A drone's foam top cover is held down by screws driven from below, and foam holds no thread. This small piece gives the screw its hold.
- Six sit in the cover, each in a foam boss 16.6 mm across, flush with the seam.
- Below the seam the lower body is 4 mm thick, with a 5.3 mm hole. Under it lies a washer, 8 mm wide and 0.8 mm thick, with a 2.7 mm hole.
- Two more stand upside down in the lower body and carry a 1 mm circuit board with 2.7 mm holes.
- Screw: thread-forming, 2.2 x 6.5 mm, tightened to about 0.2 N m and undone for service.
- The 1.1 kg aircraft may be lifted by its cover: 11 N over six.
- The foam bears 1.5 MPa. It must not be crushed by overtightening.
- 12,000 a year.

Torque is the hard part: a round plug would spin in foam. Four wings, 16 mm across and 1 mm thick, stand in slots of the boss. 0.2 N m on their four faces, about 19 mm² each at a mean radius of 5.5 mm, is 0.5 MPa, a third of what the foam bears.

A 5 mm stem reaches 3.7 mm below the seam through 4 mm of foam. The washer therefore squeezes the foam by 0.3 mm and then meets the stem, so further tightening does not crush it. The same stem end is the seat for the circuit board.

A 10 mm flange, 1.2 mm thick, gives the glue an area in the seam. The 1.7 mm pilot hole runs right through; the screw reaches 5.7 mm into it past the washer.

At 12,000 a year the post is injection moulded in ABS, which takes thread-forming screws and glues well. Stem and wings taper slightly to leave the mould.

The model, in OpenSCAD:

```openscad
// Cover post.

$fn = 96;

PILOT_D = 1.7;
POST_D = 5;
POST_STEM = 3.7;
POST_FLANGE = [10, 1.2];
POST_TOP = 4;
POST_WINGS = [16, 1];  // span and thickness: four wings stand in slots of the foam, and take the screw's torque

eps = 0.01;

// A round pin from start to end, narrowing by its draft.
module peg(d, start, end, draft = 0) {
    length = abs(end - start);
    translate([0, 0, start])
        mirror([0, 0, end < start ? 1 : 0])
            cylinder(h = length, r1 = d / 2, r2 = d / 2 - length * tan(draft));
}

// A pair of opposite wings, narrowing on every side by the draft.
module wings(size, height, draft) {
    inset = 2 * height * tan(draft);
    linear_extrude(height = height, scale = [1 - inset / size[0], 1 - inset / size[1]])
        square(size, center = true);
}

difference() {
    union() {
        peg(POST_FLANGE[0], 0, POST_FLANGE[1]);
        peg(POST_D, 0, -POST_STEM, 1);
        peg(POST_D, POST_FLANGE[1], POST_TOP, 1);
        for (turn = [45, -45])
            rotate([0, 0, turn])
                wings(POST_WINGS, POST_TOP, 0.5);
    }
    peg(PILOT_D, -POST_STEM - eps, POST_TOP + eps);
}
```
